- Ties the output of a robot's shoulder gear to the column's cheek. The whole arm hangs on this joint.
- Datum: the cheek's outer face; heights point outward.
- Cheek: 110 mm bore, eight M4 threads on a 121 mm circle, and between them two 5 mm dowels, 135° apart, standing out 4 mm.
- Gear output: face at 2 mm, 72 mm register, eight M5 threads and one 5 mm dowel on a 54 mm circle. The gear's turning case, 86 mm across, reaches up to −1 mm.
- A grease plug in the output's centre stays accessible.
- A domed cap, 135 mm inside, rests at 9 mm on four M3 screws on a 92 mm circle.
- Peak torque 170 N m, reversing. Screws are class 12.9.
- 1,500 a year.

The torque crosses from a 54 mm circle to a 121 mm one: 6.3 kN at the inner screws, 2.8 kN at the outer. The inner screws must be pulled hard, and about 10 kN under an M5 head of 33 mm² is 300 MPa, which C45 bears. The plate is turned from it, drilled and blackened.

It is a 130 mm disc whose outer face lies at 9 mm, where the cap rests. A 2 mm recess centres the gear's register and leaves 7 mm under the inner screws. The face beside it stays 1 mm off the turning case.

A spigot of 109.7 mm enters the cheek's 110 mm bore with play, since the reamed dowel holes do the exact locating. The spigot is bored to 100 mm to clear the case. A 30 mm hole in the middle leaves the grease plug open, and four M3 threads take the cap.

CAD program (CadQuery, mm):

```python
"""A2 torque plate."""

import math
import cadquery as cq


def ring(bolts):
    """The places of a bolt circle."""
    circle, count, m = bolts
    return [on_circle(circle, 360 * (i + 0.5) / count) for i in range(count)]


def on_circle(d, angle=180):
    """One place on a circle; at 180 degrees it lies midway between two screws."""
    return d / 2 * math.cos(math.radians(angle)), d / 2 * math.sin(math.radians(angle))


CLEAR = {4: 4.5, 5: 5.5}
EDGE = 0.4
FLOAT = 0.3
PILOT = 2  # depth of the gears' centring recesses
PRESS = 0.02
RACE = 72
OUTPUT = (54, 8, 5)  # bolts: circle, count, m

CHEEK_BORE = 110
CHEEK_BOLTS = (121, 8, 4)
CAP_BOLTS = (92, 4, 3)
CHEEK_DOWEL = (5, 12)

START, TOP = -3, 9
SPIGOT, RIM = (CHEEK_BORE - FLOAT) / 2, 130 / 2
RECESS, SEAT, BORE = 100 / 2, RACE / 2, 30 / 2

# the turned blank: points (r, z), up the outside and back down the bore
plate = (
    cq.Workplane("XZ")
    .polyline([
        (SPIGOT - EDGE, START), (SPIGOT, START + EDGE), (SPIGOT, 0),
        (RIM - EDGE, 0), (RIM, EDGE), (RIM, TOP - EDGE), (RIM - EDGE, TOP),
        (BORE + EDGE, TOP), (BORE, TOP - EDGE), (BORE, PILOT + EDGE), (BORE + EDGE, PILOT),
        (SEAT, PILOT), (SEAT, EDGE), (SEAT + EDGE, 0),
        (RECESS, 0), (RECESS, START + EDGE), (RECESS + EDGE, START),
    ])
    .close()
    .revolve(360, (0, 0, 0), (0, 1, 0))
)

# screw holes, then the reamed dowel holes
result = (
    plate.faces(">Z").workplane(origin=(0, 0, TOP), )
    .pushPoints(ring(OUTPUT)).hole(CLEAR[5])
    .faces(">Z").workplane(origin=(0, 0, TOP))
    .pushPoints(ring(CHEEK_BOLTS)).hole(CLEAR[4])
    .faces(">Z").workplane(origin=(0, 0, TOP))
    .pushPoints(ring(CAP_BOLTS)).hole(3)
    .faces(">Z").workplane(origin=(0, 0, TOP))
    .pushPoints([on_circle(OUTPUT[0]), on_circle(CHEEK_BOLTS[0], 0), on_circle(CHEEK_BOLTS[0], 135)])
    .hole(CHEEK_DOWEL[0] + PRESS)
)
```
